- Lower body of a 170 g folding quadcopter; carries everything else. 100,000 a year.
- Datum: ground under the centre; y to the tail, z up; mm.
- Upper shell: joint at z 32.5 ahead of y −12, z 15.5 behind y −9. Its 3.5 mm bosses (1.4 mm pilots) end at z 40.6 at (±27, −43.5), 13.5 at (±27.5, 39), 28 at (±12.8, −58). Its 2.5 mm pegs enter the floors at (±32.1, −49.8) and (±26.5, 51.4).
- Arms: 6 mm bores on the first four axes, z 32.7–45.1 front, 5.3–18 rear. Landing puts 0.71 N m on a front hinge. The rear arms fold forward until their sides meet this part at x ±28.6; their motors' leads come in beside the hinges.
- Camera: 3 mm trunnions along x at y −64, z 17.5, out to x ±9.6; tilts level to 45° down. A clamp holds each trunnion down, with a screw at (±7.8, −59) and a peg at (±7.8, −68).
- Video board, warm: 28 × 38, centre (0, −26), underside z 10, screws at (11.4, −42.2) and (−11.4, −9.8).
- Battery: 28 wide, z 6.6–20, lower edges bevelled 2.4; slides from the tail to y −3, never upside down.
- Battery plug: flange 12 × 1, y −5.15 to −4.15.
- Battery deck: underside z 20.3, screws at (±15.9, −2) and (±15.9, 51).

One piece has to place the arms, camera, boards and battery to each other, so I mould a single ABS tub with 1.1 mm walls and a slide for the chin.

- **Hinges:** hollow posts, 5.8 mm at the foot, give the arms 0.2 mm of play. The upper shell's bosses nest in their tops and screws come up inside, so each post is held at both ends.
- **Front floors:** they stand high on the flanks, so a 1 mm bulkhead at y −46.6 ties the two sides together against the landing moment.
- **Camera:** half-round saddles carry the trunnions, grooved for a friction ring. The slot in the chin ends where the lens reaches 45° down.
- **Battery:** it slides on two rails between walls 28.8 mm apart at the top. Filled lower corners of the door match its bevels and stop an upside-down pack. A grooved bulkhead holds the plug's flange against push and pull.
- **Air:** five slots open under the video board, and four in each flank.

The part in build123d (millimetres):

```python
"""Lower shell."""

import functools
import math
from bisect import bisect
from build123d import *

ROTOR_X, ROTOR_Y = 96, 81
ARM = {  # level: the arm's own z = 0; turn: the way that it folds; eye: bottom and top of its bore, from level; rim, crank, neck, neck_top, window and tongue play no part here
    "front": dict(rotor=(ROTOR_X, -ROTOR_Y), level=33.5, angle=-32, hinge=(27, -43.5), fold=110, turn=1, rim=-0.8, crank=-66.5, neck=65, eye=(-0.8, 11.6), window=12.1, neck_top=None, tongue=183),
    "rear": dict(rotor=(ROTOR_X, ROTOR_Y), level=3.5, angle=26.5, hinge=(27.5, 39), fold=116, turn=-1, rim=0, crank=-69.5, neck=130, eye=(1.8, 14.5), window=12.7, neck_top=9.4, tongue=180)}
WALL, THIN, DRAFT, RIB_DRAFT, PLAY = 1.1, 1.0, 1.0, 0.6, 0.1
SMALL = dict(d=1.4, length=5, pilot=1.15, depth=4.7, hole=1.6, head=2.7, well=3.0, boss=3.2)  # tapping screws
LARGE = dict(d=1.7, length=6, pilot=1.4, depth=5.6, hole=1.9, head=3.2, well=3.6, boss=3.6)
NOSE_Y, TAIL_Y, BELLY_Z = -81, 66.8, 4
FLOOR_Z = BELLY_Z + WALL
SEAM_FRONT, SEAM_REAR, SEAM_STEP = 32.5, 15.5, (-12, -9)
BACK_EDGE = 3.6
NOSE_BOW = 1.5
NOSE_CORNER = 4.6
TAIL_CORNER = 5
TUB = [  # z, y of the chin, half width
    (BELLY_Z, -53, 11.5), (5, -59, 14.7), (7.8, -65, 17.3), (12.7, -70.8, 18.35), (19.5, -75.8, 18.47), (26, -79.3, 18.58), (SEAM_FRONT, NOSE_Y, 18.7)]
TUB_STATIONS = [0, 0.3, 0.8, 1.6, 2.8, 4.3, 6.2, 8.5, 11.3, 14.5, 18, 21.5, 25, 28, 30.5]
SPONSON_X, SPONSON_Y = 19.3, (24.6, 56.6)  # where the belly is squared off between the rear hinges
REAR_FLOOR = [(10, SPONSON_Y[0]), (28, SPONSON_Y[0]), (28, 29.5), (33.8, 32), (34.6, 43.5), (29, 52), (24.3, 56.3), (10, SPONSON_Y[1])]
FRONT_FLOOR = [(18, -57.3), (33.3, -53.2), (34.2, -51.5), (34.2, -48), (33.5, -33), (18, -31)]
SKID = dict(x=6.4, y=(-59.5, -45), z=1.5)
SIDE_VENTS, BELLY_VENTS = [-43.4, -39.6, -35.8, -32], 5
NOSE_PILLAR = (12.8, -58)
STOP_PEGS, PEG_D = {"front": (32.1, -49.8), "rear": (26.5, 51.4)}, 2.5  # the upper shell's pillars behind the stops of the open arms, pegged into the floors
FLOOR_TOP = {"front": SEAM_FRONT, "rear": FLOOR_Z}
FRAME_Y = -46.6  # the bulkhead that ties the front hinges' floors together
ARM_W = 12
SLEEVE_D = 7.9
POST_D = 5.8
POST_SOCKET = 4.5
CAMERA_AT = (0, -64, 17.5)
CAMERA_DOWN = 45
BARREL_W = 11.6
TUBE_D = 5.2
TRUNNION_D = 3
SADDLE_X = 7.8
SADDLE_W = 3.6
SADDLE_D = 4.7
CLAMP_PEG = -4
CLAMP_SCREW = 5
EAR = (9, 3.8)
SLOT_W, SLOT_UP, CHIN_PAD = 6.2, 8, (10.5, 15.5, 0.8)
BATTERY_W, BATTERY_Y, BATTERY_Z = 28, (-3, 76), (6.6, 20)
KEY = 2.4
CONTACT_W = 9
CONTACT_Z = 13
CONTACT_FLANGE = (12, 1)
FLANGE_AT = 1.15
DECK_Z = 20.3
DECK_POSTS = [(x, y) for y in (-2, 51) for x in (15.9, -15.9)]
GUIDE_X, GUIDE_Z, FENCE_Y = 14.4, 12, (18, 51)  # the tunnel's walls rise to the deck where the rear motors' leads lie behind them
VIDEO_AT = (0, -26, 10)
VIDEO_HOLES = [(11.4, -16.2), (-11.4, 16.2)]


def tan(degrees):
    return math.tan(math.radians(degrees))


def polar(centre, r, degrees):
    return (centre[0] + r * math.cos(math.radians(degrees)), centre[1] + r * math.sin(math.radians(degrees)))


def faired(rows, column):
    """A smooth function through one column of the rows that never overshoots, and runs on straight past the ends."""
    s, v = [r[0] for r in rows], [r[column] for r in rows]
    rate = [(v[k + 1] - v[k]) / (s[k + 1] - s[k]) for k in range(len(s) - 1)]
    slope = [rate[0], *(2 * p * q / (p + q) if p * q > 0 else 0 for p, q in zip(rate, rate[1:])), rate[-1]]

    def value(at):
        if not s[0] < at < s[-1]:
            k = 0 if at <= s[0] else -1
            return v[k] + slope[k] * (at - s[k])
        k = bisect(s, at) - 1
        h = s[k + 1] - s[k]
        t = (at - s[k]) / h
        return (1 + 2 * t) * (1 - t) ** 2 * v[k] + t * (1 - t) ** 2 * h * slope[k] + t * t * (3 - 2 * t) * v[k + 1] + t * t * (t - 1) * h * slope[k + 1]
    return value


def inside(curve, at, inset):
    """The curve that runs one wall below the given one."""
    return (min if inset >= 0 else max)(curve(at + inset * math.sin(a)) - inset * math.cos(a) for a in (math.radians(k) for k in range(-90, 91, 3)))


def outline(*runs):
    """A closed wire: two points are a line, more a Bezier curve."""
    return Wire([Edge.make_line(*r) if len(r) == 2 else Edge.make_bezier(*r) for r in runs])


def across(points):
    return [(-x, y, z) for x, y, z in reversed(points)]


@functools.cache
def tub(inset=0.0):
    """Chin and belly, running on above the seam."""
    chin, half = faired(TUB, 1), faired(TUB, 2)
    wires = []
    for rise in TUB_STATIONS:
        z = BELLY_Z + inset + rise
        y, w = -inside(lambda at: -chin(at), z, inset), inside(half, z, inset)
        narrow = 1.7 + 1.3 * math.sin(math.pi * min(rise / 26, 1) ** 0.6)
        edge, tail, r = BACK_EDGE + 0.8 - inset, TAIL_Y - inset - 0.35 * (half(SEAM_REAR) - half(z)) + tan(1) * (z - SEAM_REAR), TAIL_CORNER - inset
        x = w - narrow - edge
        corner = [(x, y + NOSE_BOW, z), (w - narrow - 0.5, y + NOSE_BOW * (1 + 2 * (edge - 0.5) / x), z), (w - narrow, y + NOSE_CORNER + 1 - inset, z)]
        cheek = [corner[2], (w, y + 18, z), (w, y + 31, z)]
        side = [cheek[2], (w + 0.6, tail - r, z)]
        stern = [side[1], (w + 0.6, tail - 0.45 * r, z), (w + 0.6 - 0.45 * r, tail, z), (w + 0.6 - r, tail, z)]
        wires.append(outline([across(corner)[2], (0, y - NOSE_BOW, z), corner[0]], corner, cheek, side, stern, [stern[3], across(stern)[0]], across(stern), across(side), across(cheek), across(corner)))
    return Solid.make_loft(wires)


def both(solid):
    return [solid, solid.mirror(Plane.YZ)]


def side_view(points, reach=60):
    """A bar across the body, of this outline in y and z."""
    return Solid.extrude(Face(Wire.make_polygon([(-reach, y, z) for y, z in points])), (2 * reach, 0, 0))


def to_arm(end, point):
    """A point of the body's plan, in the arm's own."""
    v = (Vector(*point) - Vector(*ARM[end]["rotor"])).rotate(Axis.Z, -ARM[end]["angle"])
    return (v.X, v.Y)


def stud(at, d, z0, z1, draft=RIB_DRAFT):
    """A round boss or core pin, d across at z0, drafted toward z1."""
    h, plane = abs(z1 - z0), Plane((*at, z0), (1, 0, 0), (0, 0, z1 - z0))
    return Solid.make_cone(d / 2, d / 2 - h * tan(draft), h, plane) if draft else Solid.make_cylinder(d / 2, h, plane)


def rounded(points, z, radius):
    plan = Face(Wire.make_polygon([(*p, z) for p in points]))
    return (plan.fillet_2d(radius, plan.vertices()) if radius else plan).outer_wire()


def slab(points, z0, z1, draft=RIB_DRAFT, radius=0):
    """A rib or pocket of this plan at z0, drafted toward z1."""
    prism = Solid.extrude(Face(rounded(points, z0, radius)), (0, 0, z1 - z0))
    sides = [f for f in prism.faces() if abs(f.normal_at().Z) < 0.5]
    return prism.draft(sides, Plane((0, 0, z0), z_dir=(0, 0, z1 - z0)), draft) if draft else prism


def rect(x0, x1, y0, y1):
    return [(x0, y0), (x1, y0), (x1, y1), (x0, y1)]


def tapered(x0, x1, y0, y1, z0, z1, draft=RIB_DRAFT):
    """A straight rib or pocket, of these sizes at z0, drafted toward z1."""
    return slab(rect(x0, x1, y0, y1), z0, z1, draft)


def from_arm(end, point, fold=0):
    """A point of the arm's plan in the body's, with the arm folded so far."""
    a = ARM[end]
    v = (Vector(*point) - Vector(*to_arm(end, a["hinge"]))).rotate(Axis.Z, a["angle"] + a["turn"] * fold) + Vector(*a["hinge"])
    return (v.X, v.Y)


def eye_heights(end):
    return [ARM[end]["level"] + z for z in ARM[end]["eye"]]


def above_seam():
    return side_view([(-110, SEAM_FRONT), (SEAM_STEP[0], SEAM_FRONT), (SEAM_STEP[1], SEAM_REAR), (100, SEAM_REAR), (100, 90), (-110, 90)], 70)


def key_bevels(inset=0.0):
    """What lies outside the bevels of the battery's lower edges."""
    x, z = BATTERY_W / 2 - KEY - inset * math.sqrt(2), BATTERY_Z[0]
    corner = Face(Wire.make_polygon([(x - 2, -10, z - 2), (x + 6, -10, z - 2), (x + 6, -10, z + 6)]))
    return both(Solid.extrude(corner, (0, 100, 0)))


def battery_door():
    """Its lower corners are filled, so that a battery that is upside down stops here."""
    half = BATTERY_W / 2 + 0.3
    up, down = (tapered(-half, half, TAIL_Y - 8, TAIL_Y + 2, SEAM_REAR, z) for z in (DECK_Z, BATTERY_Z[0] - PLAY))
    return up.fuse(down.cut(*key_bevels(-0.3)))


def pivots():
    """The screws that close the body: place, and height of the face where boss and post meet."""
    return [(ARM[end]["hinge"], eye_heights(end)[1] - POST_SOCKET) for end in ARM] + [(NOSE_PILLAR, SEAM_FRONT - POST_SOCKET)]


def camera_place(tilt):
    return Pos(*CAMERA_AT) * Rot(90 + tilt, 0, 0)


def lens_slot():
    """The fan in which the lens tube swings; its lower end is the stop."""
    low = CAMERA_DOWN - math.degrees(math.asin((SLOT_W - TUBE_D - 0.3) / 2 / 8.5))
    with BuildPart() as slot:
        with BuildSketch(Plane(CAMERA_AT, (0, 1, 0), (1, 0, 0))):
            Polygon((0, 0), polar((0, 0), 17, 180 - SLOT_UP), polar((0, 0), 17, 180 + low), align=None)
        extrude(amount=SLOT_W / 2 + 0.05, both=True)
        with Locations(camera_place(-SLOT_UP), camera_place(low)):
            with Locations((0, 0, 4)):
                Cylinder(SLOT_W / 2, 13, align=(Align.CENTER, Align.CENTER, Align.MIN))
    return slot.part


def saddle_bore():
    """The trunnion's bearing, with a groove for its friction ring."""
    return stud((0, 0), TRUNNION_D + 2 * PLAY, -2, 2, 0).fuse(stud((0, 0), SADDLE_D, -0.65, 0.65, 0)).rotate(Axis.Y, 90)


def chin_pad():
    w, h, proud = CHIN_PAD
    frustum = slab(rect(-w / 2 - 2.1, w / 2 + 2.1, -h / 2 - 2.1, h / 2 + 2.1), 6.3, 12.5, 35, 5.6).moved(camera_place(32) * Pos(0, 3.4, 0))
    return frustum & tub(-proud)


def sponson(inset=0.0):
    """Its sides stand on the rear floors, so outside they are drafted upward."""
    x, y0, y1, draw = SPONSON_X - inset, SPONSON_Y[0] + inset - 0.2, SPONSON_Y[1] - inset + 0.2, 0.12
    foot = x - draw if inset else x + draw
    return Solid.make_loft([rounded(rect(-x, x, y0, y1), SEAM_REAR + inset, 0), rounded(rect(-foot, foot, y0 + draw, y1 - draw), BELLY_Z + inset, 0)], ruled=True)


def skid(inset=0.0):
    return slab(rect(inset - SKID["x"] - 0.5, SKID["x"] + 0.5 - inset, SKID["y"][0] - 0.5 + inset, SKID["y"][1] - inset), FLOOR_Z + 2, SKID["z"] + inset, 5, 2 - inset)


def side_vents():
    return [s for y in SIDE_VENTS for s in both(tapered(14.8, 21, y - 1, y + 1, 0, 10.2, DRAFT))]


def screw_wells():
    return [s for at, z in pivots() for s in both(stud(at, LARGE["well"] - 0.1, z - WALL, 0, -RIB_DRAFT))]


def lead_gaps():
    y = ARM["rear"]["hinge"][1]
    return both(tapered(16.5, 20.5, y - 7.5, y + 7.5, SEAM_REAR + 1, FLOOR_Z, DRAFT))


def video_posts():
    return [(VIDEO_AT[0] + s * x, VIDEO_AT[1] + y) for s in (1, -1) for x, y in VIDEO_HOLES]


def rear_floor():
    """Its front tab is the stop of the folded arm."""
    a = ARM["rear"]
    x = to_arm("rear", a["hinge"])[0]
    stop = [from_arm("rear", (x + run, -ARM_W / 2 + 0.02), a["fold"]) for run in (14.4, 9.5)]
    return slab([REAR_FLOOR[0], *stop, *REAR_FLOOR[3:]], BELLY_Z, FLOOR_Z, 0)


def plug_flange():
    """The y of its two faces."""
    return (BATTERY_Y[0] - FLANGE_AT - CONTACT_FLANGE[1], BATTERY_Y[0] - FLANGE_AT)


def plug_seat():
    """The notch in the bulkhead, and the groove that holds the plug's flange against push and pull."""
    (y0, y1), body, flange = plug_flange(), CONTACT_W / 2 + PLAY, CONTACT_FLANGE[0] / 2 + PLAY
    return [tapered(-body, body, y0 - 2, BATTERY_Y[0] + 1, CONTACT_Z - PLAY, DECK_Z + 1, -RIB_DRAFT), tapered(-flange, flange, y0 - 0.05, y1 + 0.05, CONTACT_Z - 1 - PLAY, DECK_Z + 1, -RIB_DRAFT)]


@functools.cache
def make_lower_shell():
    _, camera_y, camera_z = CAMERA_AT
    bulkhead = BATTERY_Y[0] - WALL
    with BuildPart() as shell:
        add(tub())
        add(above_seam(), mode=Mode.SUBTRACT)
        add([sponson(), skid(), chin_pad()])
        add([tub(WALL), skid(WALL), sponson(WALL)], mode=Mode.SUBTRACT)
        add([*side_vents(), *lead_gaps(), battery_door(), lens_slot()], mode=Mode.SUBTRACT)
        add(both(rear_floor()) + both(slab(FRONT_FLOOR, SEAM_FRONT - WALL, SEAM_FRONT, 0)))
        for end in ARM:  # hinge posts on their thrust rings
            at, (low, high) = ARM[end]["hinge"], eye_heights(end)
            add(both(stud(at, SLEEVE_D, low - 0.3, low - 0.05)) + both(stud(at, POST_D, low - 0.3, high - 0.3)))
        standing = [  # all that stands on the curved belly, on the +x side
            stud(NOSE_PILLAR, POST_D, SEAM_FRONT, 2, -RIB_DRAFT),
            tapered(SADDLE_X - SADDLE_W / 2, SADDLE_X + SADDLE_W / 2, camera_y + CLAMP_PEG - 1.5, camera_y + CLAMP_SCREW + 1.8, camera_z, 2, -RIB_DRAFT),
            tapered(BARREL_W / 2 - 1.2, SADDLE_X, camera_y + 6.6, camera_y + EAR[0] + 0.5, camera_z - EAR[1] / 2, 2, -RIB_DRAFT),
            tapered(7.5, 8.5, BATTERY_Y[0] - 0.5, TAIL_Y - 1, BATTERY_Z[0] - PLAY, 2, -RIB_DRAFT),
            *(stud(at, SMALL["boss"], DECK_Z, 2, -RIB_DRAFT) for at in DECK_POSTS[::2]),
            *(tapered(GUIDE_X + 0.3, 20, y - 0.45, y + 0.45, SEAM_REAR - 0.3, 2, -RIB_DRAFT) for y in (DECK_POSTS[0][1], *FENCE_Y)),
            *(tapered(GUIDE_X, GUIDE_X + 0.9, *span, z, 2, -RIB_DRAFT) for span, z in (((BATTERY_Y[0] - 0.5, TAIL_Y), GUIDE_Z), (FENCE_Y, DECK_Z))),
            tapered(CONTACT_W / 2 + PLAY, CONTACT_FLANGE[0] / 2 + 1.3, plug_flange()[0] - 1.3, bulkhead + 0.5, DECK_Z, 2, -RIB_DRAFT)]  # takes the plug's flange
        standing = [s for one in standing for s in both(one)] + [stud(at, SMALL["boss"], VIDEO_AT[2], 2, -RIB_DRAFT) for at in video_posts()]
        standing += [tapered(-15.5, 15.5, bulkhead + 0.05, BATTERY_Y[0] - 0.05, DECK_Z, 2, -RIB_DRAFT), tapered(-20, 20, FRAME_Y - THIN / 2, FRAME_Y + THIN / 2, SEAM_FRONT, 2, -RIB_DRAFT)]
        add(standing[0].fuse(*standing[1:]) & tub(WALL / 2).fuse(sponson(WALL / 2), skid(WALL / 2)))
        add(plug_seat(), mode=Mode.SUBTRACT)
        add(screw_wells() + [s for end, at in STOP_PEGS.items() for s in both(stud(at, PEG_D + 2 * PLAY, FLOOR_TOP[end], FLOOR_TOP[end] - WALL, 2))], mode=Mode.SUBTRACT)
        for at, z in pivots():
            add(both(stud(at, LARGE["boss"] + 0.05, z, z + POST_SOCKET + 1, -1)) + both(stud(at, LARGE["hole"], z, z - 2)), mode=Mode.SUBTRACT)
        add(both(saddle_bore().moved(Pos(SADDLE_X, camera_y, camera_z))), mode=Mode.SUBTRACT)
        pilots = [(at, DECK_Z) for at in DECK_POSTS] + [(at, VIDEO_AT[2]) for at in video_posts()[:2]] + [((s * SADDLE_X, camera_y + CLAMP_SCREW), camera_z) for s in (1, -1)]
        add([stud(at, SMALL["pilot"], z, z - SMALL["depth"]) for at, z in pilots] + both(stud((SADDLE_X, camera_y + CLAMP_PEG), 1.3, camera_z, camera_z - 1.6)), mode=Mode.SUBTRACT)
        with BuildSketch(Plane.XY.offset(FLOOR_Z + 0.2)):  # air for the video board
            with Locations((0, VIDEO_AT[1] + 2)):
                with GridLocations(3.6, 0, BELLY_VENTS, 1):
                    SlotOverall(20, 1.6, rotation=90)
        extrude(amount=-2, mode=Mode.SUBTRACT)
    return shell.part


result = make_lower_shell()
```
